Each wheel of our mecanum robot car carries nine small free-running rollers, 36 a car, so we need 72,000 of these a year.

The part is the hard inside of a roller. It turns on a fixed steel pin of 3 mm diameter, dry and without grease. Hub faces stand 37.2 mm apart, square to the pin, and it must spin freely between them. A soft tread is then moulded round it: 33.4 mm long, centred, 15.5 mm thick at the middle and 11.4 mm at its ends. The tread must not creep along or peel off at the ends when the car slides sideways.

In normal driving one roller carries about 10 N; a hard landing may bring 100 N. Indoor floors, some dust.

At 72,000 a year this is a moulding. Plain PA6 runs dry on a steel pin and gives the tread a firm base. Even at 100 N the pressure on the pin is only 100/(3 × 36.8) = 0.9 MPa, so no separate bush is needed.

The bore is 3.2 mm, which leaves 0.2 mm of play for free running and some dust. The barrel is 7.2 mm thick. That makes a 2 mm wall and leaves over 4 mm of soft tread at the middle.

A 10 mm ring at each end, 1.7 mm long, boxes the tread in, so it can't creep along the barrel. The rings stay below the tread's 11.4 mm ends, so the tread meets the floor first. Overall length is 36.8 mm, 0.2 mm clear of each hub face, and 0.3 mm chamfers ease the edges.

The mould parts along the axis, and a slide from each end forms half the bore, so neither core pin is long and thin.

The part in OpenSCAD (millimetres):

```openscad
// Roller core.

$fn = 96;

TREAD_L = 33.4;
// the core's barrel and bore
CORE_L = 36.8;
CORE_RING_D = 10;
CORE_D = 7.2;
CORE_BORE = 3.2;
CHAMFER = 0.3;

module half_profile() {
    polygon([
        [CORE_BORE / 2, 0],
        [CORE_D / 2, 0],
        [CORE_D / 2, TREAD_L / 2],
        [CORE_RING_D / 2, TREAD_L / 2],
        [CORE_RING_D / 2, CORE_L / 2 - CHAMFER],
        [CORE_RING_D / 2 - CHAMFER, CORE_L / 2],
        [CORE_BORE / 2 + CHAMFER, CORE_L / 2],
        [CORE_BORE / 2, CORE_L / 2 - CHAMFER]
    ]);
}

module core() {
    rotate_extrude()
        union() {
            half_profile();
            mirror([0, 1]) half_profile();
        }
}

core();
```
